Middle deck of a wheeled robot's base. Datum: middle of the drive axle; x to the side, y rearward; mm.

- It rests on eight posts with M6 threads, at (±66, ±120) and (±66, ±176).
- Lidar underneath-screwed by four M3, 40 × 40 about (0, −148).
- Motor driver: M4 at (±35, 15) and (±35, 153).
- Light baffle: M4 at (±120, −56).
- Cover brackets: M4 at (±168.3, 22), (±168.3, 38) and (±8, 183.3).
- Cable bundles up to 25 mm thick pass at (±108, −94) and (±130, 55); brake cables at (±140, −36).
- A screwdriver must reach battery screws below at (±10, 172).
- Covers leave ±200 by ±215; at the corners, sensors limit it to 230 from the middle.
- The robot needs weight low down: at least 4 kg here.
- Dry indoor use; 150 a year.

Most of this part is a hole pattern, and weight is welcome, so a flat steel plate is the natural answer. At 6 mm thick it weighs about 4.9 kg and gives M4 screws eight turns of thread, so the driver, baffle and brackets need no nuts.

The plate is 360 × 380 mm. Its rear edge at y = 190 leaves about 25 mm inside the cover for rising leads. Corners of 110 mm radius keep it within 217 mm of the middle, clear of the sensors.

Cable bundles get 35 mm holes, which take rubber grommets. Two windows of 96 × 76 mm pass the brake cables with room to move; a third, 100 × 46 mm, lies between them. Two 10 mm holes let the screwdriver through.

It is laser cut, the small holes are drilled and tapped, and it is powder coated black with its threads plugged, since the lidar's slot looks in over it.

CAD program (build123d, mm):

```python
"""Lidar deck. z = 0 on its underside, 120 above the drive axle; the heights in BASE, SLOT_TOP and LIDAR_DECK count from the floor."""

import functools
from build123d import *

CLEAR = {2.2: 2.5, 3: 3.4, 4: 4.5, 5: 5.5, 6: 6.6}  # clearance holes
SIDES = (1, -1)
WALL = 3  # formed ABS covers, on average
BASE = ((80, 206, 220, 4.6), (170, 204, 218.5, 4.6), (240, 202, 217, 4.4), (287, 195, 210, 3.9), (330, 186, 196, 2.8), (360, 178, 181, 2.2), (381, 169, 169, 2), (420, 152, 152, 2))
SLOT_TOP = 239
BASE_SEAM_Y = 30  # the front and back covers meet here
SEAM_SCREWS = 16
SEAM_PLAY = 0.7
PLATE = 6
POST_X = 66
POST_Y = (120, 176)
DECK_SIZE = (360, 380)
DECK_R = 110
DECK_WINDOWS = [((96, 76), (112, -10)), ((96, 76), (-112, -10)), ((100, 46), (0, -25))]  # (size, middle) in the lidar deck
LIDAR_DECK = 196
FRONT_WAY, SIDE_WAY, CABLE_WAY_D, ACCESS_D = (108, -94), (130, 55), 35, 10  # for cables, with grommets; for a screwdriver
BAFFLE_Y = -70
BAFFLE_X = 120
SEAM_FOOT_HOLE = 30
BATTERY_Y = 15
BATTERY_SCREW = (10, 157)
LIDAR_Y = -148
LIDAR_HOLES = 40
DRIVER_Y = 84
DRIVER_HOLES = (70, 138)


def facing(point, way, x=None):
    """A place whose z axis points that way."""
    return Location(Plane(point, x_dir=x, z_dir=way))


def both(fix):
    """The left and the right point of a fixing (x, y, z)."""
    return [(side * fix[0], *fix[1:]) for side in SIDES]


def grid(pitch, at=(0, 0)):
    """Four points about a middle."""
    return [(at[0] + sx * pitch[0] / 2, at[1] + sy * pitch[1] / 2) for sx in SIDES for sy in SIDES]


def corners(x, y):
    return grid((2 * x, 2 * y))


def pierce(*holes):
    """Cuts round holes in the open sketch, given as (diameter, points)."""
    for diameter, points in holes:
        with Locations(*points):
            Circle(diameter / 2, mode=Mode.SUBTRACT)


@functools.cache
def row_at(rows, z):
    """Half width, half depth and fullness at a height, on curves through the rows that never overshoot them."""
    k = min(max(sum(row[0] <= z for row in rows) - 1, 0), len(rows) - 2)
    rates = [[(v - u) / (b[0] - a[0]) for u, v in zip(a, b)] for a, b in zip(rows, rows[1:])]
    slopes = [[2 * p * q / (p + q) if p * q > 0 else 0 for p, q in zip(rates[max(i - 1, 0)], rates[min(i, len(rates) - 1)])] for i in (k, k + 1)]
    h = rows[k + 1][0] - rows[k][0]
    t = (z - rows[k][0]) / h
    return [(1 + 2 * t) * (1 - t) ** 2 * a + t * (1 - t) ** 2 * h * p + t * t * (3 - 2 * t) * b + t * t * (t - 1) * h * q for a, b, p, q in zip(rows[k], rows[k + 1], *slopes)][1:]


SEAM_X, SEAM_BACK = (size - WALL - SEAM_PLAY for size in row_at(BASE, SLOT_TOP)[:2])
SEAM_BRACKETS = [facing((x, y, LIDAR_DECK), (0, 0, 1), way) for x, y, way in ((SEAM_X, BASE_SEAM_Y, (1, 0, 0)), (-SEAM_X, BASE_SEAM_Y, (-1, 0, 0)), (0, SEAM_BACK, (0, 1, 0)))]


def plan_of(place, x=0, y=0):
    """Where a point of a placed piece lies, seen from above."""
    return tuple((place * Pos(x, y)).position)[:2]


INNER_POSTS, OUTER_POSTS = (corners(POST_X, y) for y in POST_Y)
POSTS = INNER_POSTS + OUTER_POSTS
LOWER_WAYS = both(FRONT_WAY) + both(SIDE_WAY)
FRONT_CLAMP_SCREWS, REAR_CLAMP_SCREWS = (both((BATTERY_SCREW[0], BATTERY_Y + way * BATTERY_SCREW[1])) for way in (-1, 1))
DRIVER_SCREWS = grid(DRIVER_HOLES, (0, DRIVER_Y))
SEAM_FOOT_HOLES = [(-SEAM_FOOT_HOLE, way * SEAM_SCREWS / 2) for way in SIDES]
SEAM_FOOT_SCREWS = [plan_of(place, *hole) for place in SEAM_BRACKETS for hole in SEAM_FOOT_HOLES]
BAFFLE_SCREWS = both((BAFFLE_X, BAFFLE_Y + 14))

with BuildPart() as deck:
    with BuildSketch():
        RectangleRounded(*DECK_SIZE, DECK_R)
        for size, at in DECK_WINDOWS:
            with Locations(at):
                RectangleRounded(*size, 12, mode=Mode.SUBTRACT)
        pierce((CABLE_WAY_D, LOWER_WAYS), (ACCESS_D, REAR_CLAMP_SCREWS), (CLEAR[6], POSTS), (CLEAR[3], grid((LIDAR_HOLES, LIDAR_HOLES), (0, LIDAR_Y))),
               (4, DRIVER_SCREWS + BAFFLE_SCREWS + SEAM_FOOT_SCREWS))
    extrude(amount=PLATE)

result = deck.part
```
